A cutting torch sits in a ring that must tip off when it is knocked and fall back to the same place, and three of these parts locate it. They stand on a 70 mm circle in an aluminium arm, in blind holes of 8 mm H7, 8 mm deep, and enter 90-degree countersinks in the ring's underside that are 8.2 mm wide at the mouth and run into 3.4 mm holes. The ring rests flat on the arm under 130 N of spring force, and side loads reach about 35 N at the nozzle, 198 mm below. Heat, dross and damp are constant, and the yearly need is 36.

The ring already rests on the arm's face, so the cones only have to centre it. Their flanks stand at 45 degrees to match the seats, and a tipping ring slides off them without catching. At the base the cone is 8.04 mm wide against 8.2 mm, which leaves 0.08 mm all round: the ring seats flat and still returns closely.

The cone is 3 mm high and ends in a 2 mm flat, narrow enough to dip into the 3.4 mm hole.

The shank is 7 mm long and 8.04 mm thick, a press fit in the 8 mm H7 hole, with 1 mm left below it for trapped air. Its end tapers by 0.3 mm to start straight.

I turn it from 303 stainless bar in one set-up. It cuts freely, doesn't rust in its seat, and is harder than the aluminium it works against.

CAD program (build123d, mm):

```python
"""Seat cone."""

from build123d import *

CONE_D = 8
CONE_SHANK = 7


def outline(points, radius=0):
    with BuildSketch() as sketch:
        turning = sum(a[0] * b[1] - a[1] * b[0] for a, b in zip(points, [*points[1:], points[0]]))
        Polygon(*(points if turning > 0 else points[::-1]), align=None)
        if radius:
            fillet(sketch.vertices(), radius)
    return sketch.sketch


CONE_R = (CONE_D + 0.04) / 2
CONE_PROFILE = [(0, -CONE_SHANK), (CONE_R - 0.3, -CONE_SHANK), (CONE_R, 1 - CONE_SHANK), (CONE_R, 0), (CONE_R - 3, 3), (0, 3)]

with BuildPart() as cone:
    with BuildSketch(Plane.XZ):
        add(outline(CONE_PROFILE))
    revolve(axis=Axis.Z)

result = cone.part
```
